When a robot overruns its turning range, this part under the column pushes a loose lug round until a buffer stops both.

Requirements, measured from the turning axis and down from the column's underside:
- The lug is 60 mm wide with parallel sides. It starts at radius 270 and spans 32 to 112 mm below the column.
- Contact must be flat, with the lug's centreline 20° to either side of this part's.
- A reducer 520 mm across turns with the column inside this part. A ring web passes 112 mm below the column.
- The column offers a flat iron pad out to radius 320, about 170 mm long.
- Crash load: about 214 kN along the path, estimated from 5.4 kJ.
- One per robot, 100 robots a year; greasy surroundings.

A crash load and flat contact call for a solid block. It is mitre-sawn from C45 flat bar, 100 x 50 mm, then drilled and blackened. The saw makes both working faces, so no milling is needed.

The ends slant 20°, set back by half the lug's width, and so lie flat on its sides. The block is 50 mm wide, from radius 266 to 316, and clears the reducer by 6 mm. At 100 mm high it overlaps the lug by 68 mm and clears the web by 12. Contact is 53 x 68 mm: 214,000 / 3,604 = 59 MPa.

Two M20 screws, 90 mm apart and sunk 26 mm, resist tipping. A reamed 20 mm hole between them takes a hardened pin for the shear that friction leaves. That pin is the most heavily loaded spot, so its holes need inspection after a full-speed crash.

CAD program (CadQuery, mm):

```python
"""Stop dog, drawn upside down: Z points down from the column's underside (Z = 0), and the turning axis is at X = Y = 0."""

import math
import cadquery as cq

CLEAR = 22  # ISO 273
SINK = 33  # counterbores for ISO 4762 heads
STOP_PIN = 25
DRAG_LUG = 30

half, off, inner, high = 20, DRAG_LUG, 266, 100
wide, sunk, screws, pin = 50, 26, [(25, 45), (25, -45)], 25

slant = math.radians(half)
near, far = ((x, (x * math.sin(slant) - off) / math.cos(slant)) for x in (inner, inner + wide))
stop_corners = [(near[0], -near[1]), (far[0], -far[1]), far, near]

result = (
    cq.Workplane("XY")
    .polyline(stop_corners)
    .close()
    .extrude(high)
    # screws
    .copyWorkplane(cq.Workplane("XY", origin=(inner, 0, high)))
    .pushPoints(screws)
    .cboreHole(CLEAR, SINK, sunk)
    # pin
    .copyWorkplane(cq.Workplane("XY", origin=(inner + pin, 0, 0)))
    .circle(20 / 2)
    .cutBlind(STOP_PIN + 2)
)
```
